A small gear case on a blimp's rim needs its front closed, and the closure must also hold the front bearing of the shaft that passes through it.

Measure from the shaft axis and the plane of the case's mouth. The case is 28 mm wide, with 4 mm corners, and reaches 34 mm above the axis and 45 mm below. Its walls are 1.2 mm. Four bosses of 6.4 mm, with pilot holes for 2.2 mm screws, stand 10 mm either side of the axis, at 30 above and 41 below.

The bearing is 8 × 12 × 3.5 mm, with its outer face 8 mm outside the mouth. A hub on the shaft pushes it outward lightly. Gears turn up to 2.5 mm inside the mouth, and a rotating post starts 10.5 mm outside. A knock loads the bearing with 142 N sideways. 50 a year.

The bearing sits outside the mouth, so the lid is a 2 mm plate with a boss. The boss is 17 mm across and ends 9 mm out, 1.5 mm short of the rotating post. Round the bearing it leaves 2.5 mm of wall. The knock presses on 12 × 3.5 mm, about 3.4 MPa, which PA12 bears easily.

The bearing goes in from the inside, against a 1 mm lip. The hub's push therefore seats it, and it can't work its way out. The lip's 10.8 mm hole touches the outer ring only. The seat is bored to 11.94 mm after sintering, as a press fit needs a truer hole than powder gives.

Sideways load comes on the four screws first, as they have only 0.1 mm of play each side in their 2.4 mm holes. The upper two are nearer the bearing and take 142 × 41 / 71 = 82 N, or 41 N each. On 2.2 × 2 mm of plate that is about 9 MPa, which PA12 bears. Should the screws give, a rim must catch the lid. It is 1.5 mm deep and fits inside the case with 0.2 mm of play each side. It stays 1 mm clear of the gears and is cut away round the bosses.

CAD program (build123d, mm):

```python
"""Bracket lid."""

from build123d import *

WALL, PLAY = 1.2, 0.2  # of sintered pieces; the play is that of each side
BLOCK_X, BLOCK_W, BLOCK_Z = (1, 38), 28, (-45, 34)
LID_T, NECK_END, NECK_BOSS = 2, 47, 17
LID_SCREWS = [(y, z) for y in (-10, 10) for z in (BLOCK_Z[0] + 4, BLOCK_Z[1] - 4)]
SMALL_CLEARANCE = 2.4
BEARING = (8, 12, 3.5)  # MR128ZZ
BEARING_SEAT = 11.94  # a press fit in nylon; each bearing is also trapped against its shoulder
OUTER_SEAT = 10.8
FRONT_BEARING = 42.5
CHAMFER = 0.3
LIP = 1
FOOT = (Align.CENTER, Align.CENTER, Align.MIN)
HEAD = (Align.CENTER, Align.CENTER, Align.MAX)


def on(origin, z, x=None):
    """The place at origin whose own Z and X point as given."""
    return Plane(origin, x_dir=x, z_dir=z).location


def along_x(x, y=0, z=0):
    return on((x, y, z), (1, 0, 0), (0, 1, 0))


def block_outline(inward=0):
    with BuildSketch() as outline:
        with Locations((0, sum(BLOCK_Z) / 2)):
            RectangleRounded(BLOCK_W - 2 * inward, BLOCK_Z[1] - BLOCK_Z[0] - 2 * inward, 4 - inward)
    return outline.sketch


def bearing_seat(place, depth):
    """An MR128 seat whose shoulder lies at place, open toward its +Z with a lead-in."""
    with Locations(place):
        Cylinder(BEARING_SEAT / 2, depth, align=FOOT, mode=Mode.SUBTRACT)
        Cylinder(OUTER_SEAT / 2, LIP, align=HEAD, mode=Mode.SUBTRACT)
    with Locations(place * Pos(0, 0, depth)):
        Cone(BEARING_SEAT / 2, BEARING_SEAT / 2 + CHAMFER, CHAMFER, align=HEAD, mode=Mode.SUBTRACT)


with BuildPart() as lid:
    extrude(Plane.YZ * block_outline(), amount=LID_T)
    with BuildSketch(Plane.YZ):  # rim that catches it in the case, should the screws give
        add(block_outline(WALL + PLAY))
        add(block_outline(2 * WALL + PLAY), mode=Mode.SUBTRACT)
        with Locations(*LID_SCREWS):
            Circle(4.4, mode=Mode.SUBTRACT)
    extrude(amount=-1.5)
    with Locations(along_x(0)):
        Cylinder(NECK_BOSS / 2, NECK_END - BLOCK_X[1], align=FOOT)
    chamfer(lid.edges().group_by(Axis.X)[-1], 0.8)
    seat = FRONT_BEARING + BEARING[2] - BLOCK_X[1]
    bearing_seat(on((seat, 0, 0), (-1, 0, 0)), seat)
    with Locations(*[along_x(0, y, z) for y, z in LID_SCREWS]):
        Cylinder(SMALL_CLEARANCE / 2, 2 * LID_T, mode=Mode.SUBTRACT)

result = lid.part
```
